- It braces the two lugs that take a cylinder's rod pin on the back of a grab arm, and ties them to the arm's sides.
- Datum: rod pin axis and the arm's middle plane. The lugs lie 35 to 55 mm from that plane. Their rear edges share a flat 100 mm from the pin axis.
- Measured down that flat from the point nearest the pin, the arm's back strip is met at 276 mm, at a slant.
- The arm's side plates, 130 to 142 mm from the middle, stand 5 mm above the strip.
- The pin's ends and fastenings need the first 80 mm free.
- Each lug carries 137 kN in its own plane; the brace takes only what pushes them sideways.
- Rain must not collect between the lugs.
- 100 a year.

The lugs are strong in their own plane and weak sideways, so the brace is a plate across their rear edges: 12 mm S355, laser cut and left flat.

It starts 100 mm below the pin, which leaves the pin's fastenings free, and runs 176 mm down to the back strip. At the top it is 140 mm wide, enough to overlap both lugs by 15 mm for a fillet. From there it widens to 284 mm, the full width over the side plates, so that sideways push ends in them and not in the middle of a thin strip.

The last 12 mm is stepped in to 259 mm. This part drops between the side plates onto the strip, while the shoulders come down over the plates' edges.

A half round of R24 in the middle of the lower edge lets rain out of the pocket between the lugs.

The model, in FreeCAD:

```python
"""Saddle.

The origin is in the middle of the top edge, on the lugs' flat, 100 down from the point nearest the rod pin.
X runs down the flat, Y along the pin, and Z away from the pin. The pin and the back strip are first placed
in the arm's plane, from the arm's hinge: there X points outward and Y up.
"""

import math
import FreeCAD as App
import Part
from FreeCAD import Vector

HINGE_R, HINGE_DROP = 370, 590  # the arm's hinge, from the grab's centre line and under its top face
BASE_R, BASE_DROP = 350, 190  # the cylinder's other pin, likewise
RAM_LENGTH, RAM_SLOPE = 1310, 30  # between the pins, closed
FIT_UP = 0.5  # to each side of what is slid in and welded
BELLY = 1232  # where the arm's back stands farthest out, under the hinge
BACK_REACH = 1717
UPPER_R = 1265
BOX_IN, SIDE_T = 130, 12
BOX_OUT = BOX_IN + SIDE_T
BACK_RECESS = 5
LUG_HEEL = 100
LUG_LEAN = 15
SADDLE_T, SADDLE_AT, SADDLE_TOP_W, SADDLE_SKIRT, SADDLE_STEP, SADDLE_DRAIN_R = 12, 100, 140, 45, 12, 24


def way(angle):
    return Vector(math.cos(math.radians(angle)), math.sin(math.radians(angle)), 0)


def line(angle, through, beyond=0):
    return angle, through.dot(way(angle)) + beyond


def station(edge, point):
    return point.dot(way(edge[0] - 90))


def reach(edge, centre, radius):
    """Where an edge runs into a circle, as a place along the edge."""
    return station(edge, centre) - math.sqrt(radius**2 - (edge[1] - centre.dot(way(edge[0]))) ** 2)


def both_sides(half):
    """A symmetric outline from its corners on one side of the X axis."""
    return [*half, *[(x, -y) for x, y in reversed(half) if y]]


BASE_PIN = Vector(BASE_R - HINGE_R, HINGE_DROP - BASE_DROP, 0)
ROD_PIN = BASE_PIN + way(-RAM_SLOPE) * RAM_LENGTH
UPPER_C = Vector(BACK_REACH - HINGE_R - UPPER_R, -BELLY, 0)
HEEL = line(-LUG_LEAN, ROD_PIN, LUG_HEEL)

length = reach(HEEL, UPPER_C, UPPER_R - BACK_RECESS) - station(HEEL, ROD_PIN) - SADDLE_AT
inside, step = BOX_IN - FIT_UP, length - SADDLE_STEP
half = [(length, inside), (step, inside), (step, BOX_OUT), (length - SADDLE_SKIRT, BOX_OUT), (0, SADDLE_TOP_W / 2)]
points = [Vector(x, y, 0) for x, y in both_sides(half)]
saddle = Part.Face(Part.makePolygon(points + points[:1])).extrude(Vector(0, 0, SADDLE_T))
saddle = saddle.cut(Part.makeCylinder(SADDLE_DRAIN_R, SADDLE_T, Vector(length, 0, 0)))

result = saddle
Part.show(result)
```
